At each rear corner of a plotter a toothed belt turns back round a pulley, and this shaft carries the pulley. It runs in two ball bearings of 4 mm bore, their middles 26.2 mm apart and their outer faces 29.2 mm apart. Outside each bearing a collar 5 mm wide locates it. The pulley sits between them, up to 2 mm off the middle. It has two M3 set screws at right angles, and each collar has one. Both belt runs can pull with 48 N. The buyer pushes the shaft through bearings, pulley and collars by hand, and may take it out again. Indoors, with no regular oiling. 4,000 a year.

Two runs at 48 N load the shaft with 96 N. At mid-span that gives 96 × 26.2/4 = 630 N mm. With the flat cut, the section modulus is about 5.25 mm³ in the weakest direction and the stress about 120 N/mm², which stainless 303 carries without hardening. It also turns easily and needs no plating.

The shaft is ground to 3.99 mm, so it slides through the bearings by hand. A chamfer of 0.3 mm at each end finds the bores.

A flat 0.4 mm deep runs the whole length. The collars' screws and one of the pulley's seat on it, so they can't slip round, and the marks they leave lie below the round and don't catch in a bearing. The pulley's second screw would bear on the round, and there its mark would catch: the bearings leave only 0.01 mm, so the shaft could jam when the buyer takes it out again. That screw is therefore left out of these two pulleys, and its hole stays empty. They only turn the belt back and pass no torque to the shaft, so the one screw on the flat holds them. A full-length flat is one milling pass and suits any pulley position.

The collars end 39.2 mm apart. The 56 mm length leaves 8.4 mm beyond each.

CAD program (CadQuery, mm):

```python
"""Flatted shaft."""

import cadquery as cq

LEAD_IN = 0.3
SHAFT_D, SHAFT_FLAT = 4, 0.4  # every set screw seats on the flat; the pulley's second is left out
JOURNAL_D = SHAFT_D - 0.01    # g6, slides through the bearings
FLAT_SHAFT_L = 56
length = FLAT_SHAFT_L
flat = SHAFT_FLAT
d = JOURNAL_D

bar = (
    cq.Workplane("XY")
    .circle(d / 2)
    .extrude(length / 2, both=True)
    .edges("%CIRCLE")
    .chamfer(LEAD_IN)
)
if flat:
    bar = bar.cut(
        cq.Workplane("XY")
        .box(SHAFT_D, SHAFT_D, length)
        .translate((SHAFT_D - flat, 0, 0))
    )

result = bar
```
